One pin design serves eight hinges on a small loader: both ends of three hydraulic cylinders, and the two bucket hinges.

At each hinge two steel lugs, 10 thick and 46 apart, are bored 25 H7 before welding, so expect them to end slightly out of line. A bushed eye 40 wide, bore 25, swings between them. A mild steel keeper plate, 6 thick with a 20.3 hole, lies on one lug's outer face; it must hold the pin from turning and creeping. Measure lengths from that face.

The worst load is 37 kN across the eye, when the bucket is dragged. Movement is slow and reversing, in wet sand. Crews grease the bush from the keeper's side through a standard M6 nipple, and drive pins out at the roadside. Yearly need: 480.

Bending decides the material. Half the load, 18.7 kN, acts on an arm of about 18 mm: 336 N m on a 24.8 mm pin is 224 MPa, and a grease hole at mid-length raises that locally. Mild steel has too little in hand, so the pin is turned from 42CrMo4 and hardened, which also resists sand.

The diameter of 24.8 leaves 0.2 of play for lugs that welding has moved. The body is 68 long, 2 more than the joint, with a 1.5 chamfer to lead it in.

At the keeper's face it steps down to a spigot of 20 × 10. This stands 4 proud of the plate, which leaves room to weld the two together before hardening.

An M6 thread in the spigot takes the nipple. A 5 mm hole runs on down the axis, and a 3 mm cross hole, 33 from the face, brings grease out at the middle of the bush.

The model, in build123d:

```python
"""Pin."""

import math
from build123d import *

LUG_T = 10
LUG_GAP = 46
CLEVIS = LUG_GAP / 2 + LUG_T
PIN_D, PIN_PLAY = 25, 0.2  # lugs and ears are reamed H7 loose and welded on a mandrel, which keeps them in line within the play
PIN_L = 68
PIN_SPIGOT_D = 20
PIN_SPIGOT_L = 10
LOW = (Align.CENTER, Align.CENTER, Align.MIN)
X = Vector(1, 0, 0)
Z = Vector(0, 0, 1)


def bore(d, depth, way, *spots):
    """Holes into the part that is being built, from spots along way."""
    with Locations(*[Location(Plane(spot, z_dir=way)) for spot in spots]):
        Cylinder(d / 2, depth, align=LOW, mode=Mode.SUBTRACT)


def blind_thread(d, core, thread, drilled, way, *spots):
    """Tapped blind holes that end in the drill's point."""
    bore(d, thread, way, *spots)
    bore(core, drilled, way, *spots)
    with Locations(*[Location(Plane(Vector(spot) + way * drilled, z_dir=way)) for spot in spots]):
        Cone(core / 2, 0, core / 2 * math.tan(math.radians(20)), align=LOW, mode=Mode.SUBTRACT)


def turned(*corners):
    """The half section to revolve about z, through (diameter, z) or (diameter, z, chamfer)."""
    points = [Vector(c[0] / 2, 0, c[1]) for c in corners]
    line = []
    for k, (point, corner) in enumerate(zip(points, corners)):
        neighbours = (points[k - 1], points[(k + 1) % len(points)])
        line += [point + (n - point).normalized() * corner[2] for n in neighbours] if len(corner) > 2 else [point]
    return Face(Wire.make_polygon(line))


d = PIN_D
play = PIN_PLAY
length = PIN_L

with BuildPart() as part:
    revolve(turned((0, -length), (d - play, -length, 1.5), (d - play, 0), (PIN_SPIGOT_D, 0), (PIN_SPIGOT_D, PIN_SPIGOT_L, 1), (0, PIN_SPIGOT_L)), Axis.Z)
    blind_thread(6, 5, 8, PIN_SPIGOT_L + CLEVIS + 4, -Z, (0, 0, PIN_SPIGOT_L))
    bore(3, d / 2, -X, (d / 2, 0, -CLEVIS))

result = part.part
```
